A toy dragon has a crest of spikes down its back, in another colour than the body. The body is two half shells that close on a middle plane, and the crest is to be held by closing them.

Points are (x,y), x toward the tail:

- each half leaves a slot 0.82 mm deep along the back;
- two joints between the halves, at (1.5,96.8) and (36.4,93.2), have collars 3.5 mm across for the crest to hang on, between post ends 5.4 mm across and 1.6 mm apart;
- the back's surface is about 102 high, falling to 93 at x = 44;
- wing hinges fill both sides of the crest from x = 4.1 to 23.9, so nothing thick may stand there;
- handling by children is the only load;
- 50,000 crests a year.

Three separate spikes would be three small pieces to lose and align. Here one ABS moulding carries all three on a web 1.5 mm thick, which the body's slots enclose with 0.07 mm to spare on each side. The post ends set this thickness: a web of 1.6 mm would have nothing to spare between them and, moulded 0.05 mm too thick, would hold the halves that far apart. At 1.5 mm it has 0.05 mm on each side there.

Two round eyes in the web, 3.6 mm in bore, hang on the 3.5 mm collars. Once the halves are shut, the crest can't come out, and it needs no clip or glue.

The spikes thicken to 3.4 mm at their flat middle and thin toward their edges, so both faces draw from the mould. The first ends at x = 3.4 and the second begins at 24.6. Only the thin web runs between the wing hinges.

The model, in CadQuery:

```python
"""Back spines."""

import cadquery as cq

PEG = 3
SOCKET_WALL = 1.2
POST = PEG + 2 * SOCKET_WALL
BODY_POSTS = [(1.5, 96.8), (36.4, 93.2), (41.5, 74), (2, 52.4)]
BACK_SPIKES = [[(-6, 102.3), (-2.5, 107.5), (2.6, 110.4), (2.8, 106), (3.4, 102)],
               [(24.6, 102.4), (28.5, 106.5), (34, 108), (33.4, 105.4), (34, 102.7)],
               [(37.4, 101.3), (42, 101), (47.5, 98.4), (45.6, 96), (45.4, 92.2)]]
SPINE_WEB, SPINE_SEAT = 1.5, 3.5  # its web, 0.1 thinner than the gap between the post ends, and the collars that it hangs on
BACK_RIDGE = [(-3, 102.6), (-2.8, 98), (2.9, 98), (3, 101.9), (20, 101.4), (24, 101.9), (33.7, 102.5), (33.8, 95),
              (40.2, 93.6), (41, 99.6), (41.5, 100.2), (33, 104.6), (26, 104.2), (20, 103.4), (1, 104)]


def spike(points, thick):
    """One face of a spine: two curved edges from its foot to its point, rising to a flat middle."""
    mx = sum(x for x, y in points) / len(points)
    my = sum(y for x, y in points) / len(points)

    def ring(size, z):
        p = [(mx + (x - mx) * size, my + (y - my) * size) for x, y in points]
        return (
            cq.Workplane("XY", origin=(0, 0, z))
            .moveTo(*p[0])
            .threePointArc(p[1], p[2])
            .threePointArc(p[3], p[4])
            .close()
            .val()
        )

    rings = [ring(1, 0), ring(0.93, SPINE_WEB * 0.6), ring(0.45, thick / 2)]
    return cq.Workplane(obj=cq.Solid.makeLoft(rings, True))


def spines(spikes, thick, ridge, eyes):
    half = cq.Workplane("XY").polyline(ridge).close().extrude(SPINE_WEB / 2)
    half = half.union(cq.Workplane("XY").pushPoints(eyes).circle(POST / 2 + 0.1).extrude(SPINE_WEB / 2))
    for points in spikes:
        half = half.union(spike(points, thick))
    holes = cq.Workplane("XY").pushPoints(eyes).circle(SPINE_SEAT / 2 + 0.05).extrude(2, both=True)
    half = half.cut(holes)
    return half.union(half.mirror("XY"))


front, rear = BODY_POSTS[:2]

result = spines(BACK_SPIKES, 3.4, BACK_RIDGE, [front, rear])
```
